The user turns this sleeve by hand, with up to 8 N m, to tighten a keyless drill chuck. Heights run forward from the nut's front face.

- Nut: 35 mm diameter, with eight slots in its front, 3.4 mm wide, 3.2 mm deep, inward to radius 12.7.
- Ball cage behind it: 35.8 mm diameter.
- Retainer: 25.4 mm diameter to 8, tapering to 23 at 12.3; then a 20.3 mm collar to 15.0, on which the sleeve turns.
- Snap ring at 15.0: 21.7 mm diameter, opened to 22.6 when fitted. It keeps the sleeve on.
- Steel nose cap, 0.6 mm thick: 35.4 mm diameter, from 4.6 to 16.7, rear edge flared to 37, opening 23.2. It must never come loose.
- Fixed rear sleeve: 39.8 mm bore from -18.3 to -16.4. Keep coarse dust out of the joint.
- The chuck passes through a 43 mm ring.

Damp, greasy hands; 200,000 a year.

A hand grip with inside keys and a permanent steel cap suits one moulding. I use PA6-GF30 and mould it into the cap. The plastic lines the cap and closes round its flared edge, so the cap cannot pull off.

Eight keys, 3.1 mm wide, reach 2.8 mm into the nut's slots, with chamfers that help them in. At 16 mm radius, 8 N m puts about 63 N on each.

A hub with a 20.6 mm bore turns on the collar. It is 2.4 mm long, which leaves 0.15 mm at each end between retainer and snap ring.

Outside, 72 grooves about 0.6 mm deep give grip and fade out toward the cap. They start at a raised bead, 41.8 mm across. This is the largest diameter, so the mould parts there and the grooves run along the pull. At the rear, a 39.2 mm lip laps 1.4 mm into the other sleeve with a 0.3 mm gap.

The part in CadQuery (millimetres):

```python
"""Front sleeve. Moulded into the cap; turns on the retainer's collar, behind the snap ring. Z runs forward, with the nut's front face at z = 33."""

from math import radians, sin, tan
import cadquery as cq

NUT_TOP = 33
SLOTS, SLOT_ANGLE, SLOT_W, SLOT_DEPTH, SLOT_R = 8, 22.5, 3.4, 3.2, 14.4
RETAINER_TOP = 45.3
COLLAR_D = 20.3
RING_Z = 48
CAP_R, CAP_HOLE = 17.7, 23.2
CAP_T = 0.6
CAP_KNEE, CAP_RIM, CAP_DISH = (17.55, 43.7), (13.9, 50), (10, 48.9)  # (r, z); the rim rolls inward to the opening
CAP_TOP = CAP_RIM[1]
CAP_KNEE_FILLET, CAP_RIM_FILLET = 3, 1.8
CAP_Z, CAP_FLARE, CAP_FLARE_ANGLE = 37.6, 1.5, 40  # the flared edge anchors it in the sleeve
DRAW_Z = CAP_Z - 3  # the drawn cup's edge before trimming
FLUTES, FLUTE_DEPTH, FLUTE_W = 72, 0.6, 1.5
RIM_ROUND = 0.4
KEY_LEAD = 0.6  # lead-in at the keys' ends
BAND_R, BAND_Z = 20.4, 17.1
BEAD_R, BEAD_Z, BEAD_TOP, BEAD_BLEND = 20.9, 21.5, 22.4, 0.8
GRIP_START, GRIP_END = (20.65, 23.2), (20.2, 33)
FRONT_R, FRONT_TOP = 18.3, 39.6
LIP_R, LIP_Z, FRONT_BORE_R = 19.6, 15.2, 18.5  # the lip laps into the rear sleeve
KEY_W, KEY_Z = SLOT_W - 0.3, NUT_TOP - SLOT_DEPTH + 0.4
PLAY = 0.15  # of the front sleeve, on the collar and at each end
HUB_Z, HUB_TOP = RETAINER_TOP + PLAY, RING_Z - PLAY
ROOM = [(FRONT_BORE_R, LIP_Z), (17.95, 34.5), (15.1, 37.8), (14.8, 42), (12.6, HUB_Z)]
INNER_ROUND = 1


def outline(points):
    """Section within the closed polygon through the points, each (r, z)."""
    return cq.Sketch().face(cq.Wire.makePolygon([cq.Vector(*p) for p in points], close=True))


def rounded(section, corners):
    """The section with its corners rounded, each ((r, z), radius)."""
    for corner, radius in corners:
        section = section.vertices(cq.NearestToPointSelector(corner)).fillet(radius).reset()
    return section


def turned(section):
    """Solid of revolution about Z from a section in (r, z)."""
    return cq.Workplane("XZ").placeSketch(section).revolve(360, (0, 0, 0), (0, 1, 0))


def cap_section(inset):
    """Section, clear of the axis, of all that lies within the cap's outer face, moved in by inset."""
    flare_z = CAP_Z + CAP_FLARE * sin(radians(CAP_FLARE_ANGLE))
    foot = CAP_R + (flare_z - DRAW_Z) * tan(radians(CAP_FLARE_ANGLE))
    section = rounded(
        outline([(2, DRAW_Z - 2), (foot, DRAW_Z - 2), (foot, DRAW_Z), (CAP_R, flare_z), CAP_KNEE, CAP_RIM, CAP_DISH, (2, CAP_DISH[1])]),
        [((CAP_R, flare_z), CAP_FLARE), (CAP_DISH, CAP_RIM_FILLET)],
    )
    if inset:
        section = section.wires().offset(-inset, mode="i").reset()
    return rounded(section, [(CAP_KNEE, CAP_KNEE_FILLET - inset), (CAP_RIM, CAP_RIM_FILLET - inset)])


def cap_body(inset):
    """All that lies within the cap's outer face, moved in by inset, above the cap's edge."""
    above = cq.Workplane("XY", origin=(0, 0, CAP_Z)).circle(BEAD_R).extrude(CAP_TOP)
    return turned(cap_section(inset)).intersect(above)


def flute(start, end):
    """One groove between two rounded ribs; its floor runs from start to end, each (r, z)."""
    a, b = cq.Vector(start[0], 0, start[1]), cq.Vector(end[0], 0, end[1])
    top, half = FLUTE_DEPTH + 0.1, FLUTE_W / 2
    groove = (
        cq.Workplane("XY", origin=a.toTuple())
        .moveTo(FLUTE_DEPTH / 4, -half / 3)
        .threePointArc((0, 0), (FLUTE_DEPTH / 4, half / 3))
        .radiusArc((top, half), -1.3)
        .lineTo(top + 0.4, half + 0.05)
        .lineTo(top + 0.4, -half - 0.05)
        .lineTo(top, -half)
        .radiusArc((FLUTE_DEPTH / 4, -half / 3), -1.3)
        .close()
    )
    return cq.Solid.extrudeLinear(groove.val(), [], b - a)


hub, recess = COLLAR_D / 2 + PLAY, CAP_HOLE / 2 - 0.1

# drives the nut and runs up into the wall
key_growth = 2 * (HUB_Z - KEY_Z) * tan(radians(0.6))
key = (
    cq.Workplane("XY", origin=((SLOT_R + BAND_R) / 2, 0, KEY_Z))
    .rect(BAND_R - SLOT_R, KEY_W)
    .workplane(offset=HUB_Z - KEY_Z)
    .rect(BAND_R - SLOT_R + key_growth, KEY_W + key_growth)
    .loft(ruled=True)
    .edges("<Z and |X")
    .chamfer(KEY_LEAD)
    .intersect(turned(outline([(0, LIP_Z), *[(r + 0.8, z) for r, z in ROOM], (0, HUB_Z)])))
)

wall = (
    cq.Workplane("XY")
    .moveTo(FRONT_R, FRONT_TOP)
    .lineTo(0, FRONT_TOP)
    .lineTo(0, LIP_Z)
    .lineTo(LIP_R - 0.05, LIP_Z)
    .lineTo(LIP_R, BAND_Z)
    .lineTo(BAND_R - 0.1, BAND_Z)
    .lineTo(BAND_R, BEAD_Z - 0.5)
    .lineTo(BEAD_R - 0.05, BEAD_Z)
    .lineTo(BEAD_R, BEAD_TOP)
    .lineTo(*GRIP_START)
    .lineTo(*GRIP_END)
    .tangentArcPoint((FRONT_R, FRONT_TOP), relative=False)
    .close()
    .val()
)
sleeve = turned(
    rounded(
        cq.Sketch().face(wall),
        [
            ((FRONT_R, FRONT_TOP), RIM_ROUND),
            ((BAND_R, BEAD_Z - 0.5), BEAD_BLEND),
            ((BEAD_R - 0.05, BEAD_Z), BEAD_BLEND),
            ((LIP_R, BAND_Z), RIM_ROUND),
        ],
    )
)
sleeve = sleeve.cut(cap_body(0)).union(cap_body(CAP_T))  # lines the cap

bore = turned(
    rounded(
        outline([(0, LIP_Z), *ROOM, (hub, HUB_Z), (hub + 0.05, HUB_TOP), (recess, HUB_TOP), (recess + 0.05, CAP_TOP), (0, CAP_TOP)]),
        [(corner, INNER_ROUND) for corner in ROOM[1:]],
    )
)

groove = flute((BEAD_R - FLUTE_DEPTH - 0.1, BEAD_TOP), (GRIP_END[0] - FLUTE_DEPTH - 0.3, FRONT_TOP - 1))
flutes = cq.Workplane("XY").polarArray(0, 0, 360, FLUTES).eachpoint(lambda loc: groove.moved(loc))
keys = cq.Workplane("XY").polarArray(0, SLOT_ANGLE, 360, SLOTS).eachpoint(lambda loc: key.val().moved(loc))

result = sleeve.cut(bore).cut(flutes).union(keys)
```
